The rotor of a 5,000 rpm servo motor needs a ring at its front end that closes the stack of sheets and offers metal to drill away when the rotor is balanced.

Measure from the shaft's 38 mm shoulder, rearward. The ring's seat is 33.03 mm in diameter and runs to 4.7 mm; the sheets begin at 6 mm. The ring comes on from the rear, so it first passes 96 mm of ground seat at 32.03 mm, which it must not scrape. The sheets are 56 mm across; magnets on them reach 64 mm and end against the ring's plane, so it must not short their field. Fixed winding insulation surrounds the place at 35 mm radius.

The rotor may run 100 K above room temperature, and the ring must stay tight. There's no other load. We need 4,000 a year.

Brass C360 is non-magnetic, so it doesn't bridge the magnets' ends. It is also heavy, so a small drilling corrects much, and it turns easily from tube.

The ring is 60 mm across and 6 mm thick, about 100 g. It covers the ends of the sheets and stays 5 mm inside the insulation.

Its bore is 32.96 mm, 0.07 mm under the seat. Heated to 180 °C it grows by about 33 × 20e-6 × 160 = 0.11 mm and drops on. In a hot rotor brass outgrows steel by about 0.03 mm, which leaves 0.04 mm of grip. On the way it clears the 32.03 mm seat by 0.9 mm even when cold, so it can't catch there. The edges are broken at bore and rim.

CAD program (FreeCAD, mm):

```python
"""Front balance ring."""

import FreeCAD as App
import Part
from FreeCAD import Vector

LEAD_IN = 0.5
CORE_BORE = 32
BALANCE_D, BALANCE_T = 60, 6
PRESS = 0.03
CORE_SEAT_D = CORE_BORE + PRESS
RING_SEAT_D = CORE_SEAT_D + 1  # the front ring passes the core's seat freely
BALANCE_SHRINK = 0.07  # shrunk on at 180 C; brass loses 0.03 of it in a hot rotor

seat = RING_SEAT_D

ring = Part.makeCylinder(BALANCE_D / 2, BALANCE_T)
ring = ring.cut(Part.makeCylinder((seat - BALANCE_SHRINK) / 2, BALANCE_T))
ring = ring.makeChamfer(LEAD_IN, [e for e in ring.Edges if isinstance(e.Curve, Part.Circle)])

result = ring
Part.show(result)
```
